- Carries a machine table on two rows of 4.76 mm balls, and leads them back unloaded.
- Positions (x, y), mm: from the block's middle and the rail's foot.
- Table: underside y 30, 50 wide; 10 mm shoulder on the right; M6 bolts, 9 deep, at x −5 and 18, 40 apart lengthways.
- Rail: top 16.5, sides x ±10, right waist x 6.2.
- Loaded balls: (6.80, 18.28), pushing up; (9.46, 10.09), pushing right and 40° down. Returning: (11.05, 25.64), (17.96, 10.09).
- End caps, 60 apart: M3 screws (−13, 24), (20, 16.5); 2.9 mm pegs, 4 long, (−20, 20), (19, 24.5).
- Ball retainers: 6.2 × 8.5, centre (8.83, 13.87), turned 40° clockwise; another from x 0.55, top 19.85.
- Side seals: flat undersides, y 5.5 right, 13.2 left.
- Peak 22 kN per row at rest, 20 kN rolling; 20,000 yearly.

Balls rolling under 20 kN need a hard skin, and the leg needs a tough core, so I choose 16MnCr5, carburised. Forging gives the L; milling and drilling follow, and grinding comes after hardening.

The raceways have a radius of 0.52 ball diameters. They open by 0.04 mm over the last 5 mm, so that balls take up load gradually. The return bores are 5.2 mm, with 0.44 mm of play.

The top is three ground lands with 0.5 mm reliefs between them. One relief lies over the upper return bore, where only 1.26 mm of steel is left, so the table doesn't press there. Below y 17.5 the sides are also set back 0.5 mm, which limits grinding to the band that meets the shoulder.

The M6 threads are 10 mm deep in blind holes, so dirt can't fall through to the balls. The retainers' pockets leave 0.05 mm a side. Their corners have a 1 mm radius, because the leg bends about the nose pocket, where it is 10.9 mm thick.

CAD program (CadQuery, mm):

```python
"""Body."""

import math
import cadquery as cq

LEAD_IN = 0.2
WIDTH, HEIGHT, BODY_L = 50, 30, 60
LEG_Y, WING_Y = 5.5, 13.2  # undersides, right and left of the rail
BAND_Y, RELIEF, CHAMFER, ROOT_R = 17.5, 0.5, 1, 1  # the ground datum band runs from the top down to BAND_Y
TOP_RELIEFS = [(-17, -10), (0.5, 12.5)]
ROOF_Y, WING_X, LEG_X = 17.3, -12.8, 9  # room for the rail
MIDDLE_POCKET = (-5.3, 12, 1, 20.6)  # for the middle retainer, tilted like the rail's flank
SIDE_POCKET = (0.5, 15, 7, 19.9)  # its upright wall backs the side retainer against the balls' push
BOLT_EDGE, BOLT_ACROSS, BOLT_ALONG = 7, 23, 40  # table face: 4 x M6 to ISO 261
BOLT_D, BOLT_CORE, BOLT_SINK = 6, 5, 6.8
BOLT_TAP, BOLT_DRILL = 10, 11.5  # all blind and flat-bottomed, so that no dirt passes the seals by them
SCREWS, SCREW_D, SCREW_CORE, SCREW_TAP, SCREW_DRILL = [(-13, 24), (20, 16.5)], 3, 2.5, 6, 7.5  # under the end seals
SPIGOTS = [(-20, 20), (19, 24.5)]
SPIGOT_D = 3
SPIGOT_HOLE = 4.5
RAIL_W = 23
RAIL_H = 16.5
RAIL_X = -1.5
NOSE_X, NOSE_Y, FLANK = RAIL_X + RAIL_W / 2, 13.5, 50
WAIST_X = 6.2
BALL_D = 4.76
GROOVE_R, GROOVE_DEPTH, UPPER_X = 0.52 * BALL_D, 0.6, 6.8
CROWN, CROWN_L = 0.04, 5  # each raceway falls away at both ends by a ball's squeeze at the rated load
PATH_D, TURN_R, UPPER_TURN, LOWER_TURN = 5.2, 4.25, 60, 0


def polar(length, angle):
    return cq.Vector(length * math.cos(math.radians(angle)), length * math.sin(math.radians(angle)))


STAND = BALL_D / 2 - GROOVE_DEPTH
FLANK_END = cq.Vector(WAIST_X, NOSE_Y - (NOSE_X - WAIST_X) * math.tan(math.radians(FLANK)))
UPPER = cq.Vector(UPPER_X, RAIL_H + STAND)  # this row takes the downward load
LOWER = (cq.Vector(NOSE_X, NOSE_Y) + FLANK_END).multiply(0.5) + polar(STAND, FLANK - 90)  # this row takes lift and side load
ROWS = [(UPPER, 90, UPPER_TURN), (LOWER, FLANK - 90, LOWER_TURN)]  # centre, line of contact, way to the return bore
RACEWAYS = [c - polar(GROOVE_R - BALL_D / 2, contact) for c, contact, _ in ROWS]
RETURNS = [c + polar(2 * TURN_R, turn) for c, _, turn in ROWS]
BOLT_X = (WIDTH / 2 - BOLT_EDGE, WIDTH / 2 - BOLT_EDGE - BOLT_ACROSS)


def patch(left, bottom, right, top):
    return (
        cq.Workplane("XY")
        .center((left + right) / 2, (bottom + top) / 2)
        .rect(right - left, top - bottom)
        .extrude(BODY_L / 2)
        .edges("|Z")
        .fillet(ROOT_R)
    )


side, band, far = WIDTH / 2, WIDTH / 2 - RELIEF, 2 * WIDTH

# one half of the length, mirrored at the end
body = (
    cq.Workplane("XY")
    .polyline([(-side, WING_Y), (0, WING_Y), (0, LEG_Y), (side, LEG_Y), (side, HEIGHT), (-side, HEIGHT)])
    .close()
    .extrude(BODY_L / 2)
)
for cut in (
    (WING_X, 0, LEG_X, ROOF_Y),
    (band, 0, far, BAND_Y),
    (-far, 0, -band, BAND_Y),
    *[(a, HEIGHT - RELIEF, b, far) for a, b in TOP_RELIEFS],
):
    body = body.cut(patch(*cut))
body = (
    body.edges("|Z")
    .filter(
        lambda e: e.Center().y < WING_Y + ROOT_R
        or (abs(e.Center().x) > band and e.Center().y > HEIGHT - CHAMFER)
    )
    .chamfer(CHAMFER)
)
body = body.cut(patch(*MIDDLE_POCKET).rotate((0, 0, 0), (0, 0, 1), FLANK - 90)).cut(patch(*SIDE_POCKET))

# raceways and holes in the end face
crown = cq.Solid.makeCone(GROOVE_R + CROWN, GROOVE_R, CROWN_L, cq.Vector(0, 0, 0), cq.Vector(0, 0, -1))
body = (
    body.copyWorkplane(cq.Workplane("XY", origin=(0, 0, BODY_L / 2)))
    .pushPoints(RACEWAYS)
    .hole(2 * GROOVE_R, BODY_L)
    .pushPoints(RACEWAYS)
    .cutEach(lambda loc: crown.moved(loc), True)
)
for places, d, depth in (
    (RACEWAYS, 2 * GROOVE_R, 2 * LEAD_IN),
    (RETURNS, PATH_D, BODY_L),
    (SCREWS, SCREW_D, SCREW_TAP),
    (SPIGOTS, SPIGOT_D, SPIGOT_HOLE),
):
    body = body.pushPoints(places).cskHole(d, d + 2 * LEAD_IN, 90, depth)
body = body.pushPoints(SCREWS).hole(SCREW_CORE, SCREW_DRILL)

# bolt holes in the table face
bolts = [(BOLT_ALONG / 2, x) for x in BOLT_X]
body = (
    body.copyWorkplane(cq.Workplane("ZX", origin=(0, HEIGHT, 0)))
    .pushPoints(bolts)
    .cskHole(BOLT_D, BOLT_SINK, 90, BOLT_TAP)
    .pushPoints(bolts)
    .hole(BOLT_CORE, BOLT_DRILL)
)

result = body.mirror("XY", union=True)
```
